In a robot's forearm, cables pass through a hollow steel hub and out into an aluminium bracket bolted to it. They twist by up to 160° each way as the joint turns. Design the piece that keeps them off the metal edges where hub and bracket meet.

Measure from the hub's front face:

- Into the hub: a recess 16 mm across and 4.1 mm deep. Behind it lies a loose plastic liner of 13 mm bore, which must not creep out.
- Into the bracket: a recess 20 mm across and 1.2 mm deep, then an 18 mm hole that opens into a cable passage 10 mm from the face.
- The bundle is two strands of 4.2 mm and two air tubes of 4 mm, 11.6 mm across, and bends sideways in the passage.
- Hub, bracket and this piece turn together.
- Quantity: 40 a year. The strands are of loose, greased cores, but the piece itself may need no grease.

Cables slide and twist here, and the piece may not count on the grease of their cores, so the surface should itself be slippery. Acetal is, and it turns cleanly from bar, in two chuckings.

The piece needs no screws. A flange 19.8 mm across and 1 mm thick lies in the bracket's 1.2 mm recess and is shut in when the bracket is bolted on. On one side a 15.9 mm spigot reaches 4 mm into the hub and stands in front of the liner, which keeps it in. On the other, a 17.9 mm body lines the bracket's hole and ends level with the cable passage.

The bore is 13 mm, the same as the liner's, so the bundle meets no step. Over the last 7 mm it opens at 13° a side, because the cables turn sideways there and would otherwise bend over the bore's edge. Cables that turn by more than 13° would still bend over a sharp corner where the flare ends, 16.3 mm across, so this rim is rounded to 0.8 mm. That widens the mouth to 17.6 mm, just inside the body's 17.9 mm.

The part in OpenSCAD (millimetres):

```openscad
// Loom guide. Its flange lies shut in between the roll hub and the wrist bracket; its mouth is flared, with a round rim.

$fn = 96;

LOOSE = 0.2;  // play of the flange in the bracket's recess, on the diameter
J4_SUNK = 18;  // depth of the hub's shoulder below the forearm's end
ROLL_BORE = 18;  // the bracket's hole
ROLL_MOUTH = 5;  // depth of the cable passage's floor below the same end
PILOT_H = 3;
PILOT = 20;
SLEEVE = 15;
SLEEVE_WALL = 0.5;
LINER_WALL = 0.5;
GUIDE_D = 16;  // keeps the loom off the metal in the roll joint
GUIDE_L = 4;
GUIDE_FLANGE = 1;
RIM_R = 0.8;  // on the mouth's rim, for cables that turn further than the flare leans
CHAMFER = 0.3;

lined_bore = SLEEVE - 2 * SLEEVE_WALL - 2 * LINER_WALL;
mouth = PILOT_H + ROLL_MOUTH - J4_SUNK;
spigot = GUIDE_D - 0.1;
flange = PILOT - LOOSE;
body = ROLL_BORE - 0.1;

flare_d = body - 1.6;  // the flare's width at the mouth, before the rim is rounded
flare_z = -3;  // where the flare meets the bore
lean = atan((flare_d - lined_bore) / 2 / (flare_z - mouth));

// The round rim, from the mouth's face to the flare.
rim_x = flare_d / 2 + RIM_R / tan(45 + lean / 2);
rim_steps = 16;
rim = [for (i = [0:rim_steps])
    let (a = 270 - i * (90 - lean) / rim_steps)
    [rim_x + RIM_R * cos(a), mouth + RIM_R + RIM_R * sin(a)]];

rotate_extrude()
    polygon(concat(
        [
            [lined_bore / 2, GUIDE_L],
            [spigot / 2 - CHAMFER, GUIDE_L],
            [spigot / 2, GUIDE_L - CHAMFER],
            [spigot / 2, 0],
            [flange / 2, 0],
            [flange / 2, -GUIDE_FLANGE],
            [body / 2, -GUIDE_FLANGE],
            [body / 2, mouth]
        ],
        rim,
        [[lined_bore / 2, flare_z]]
    ));
```
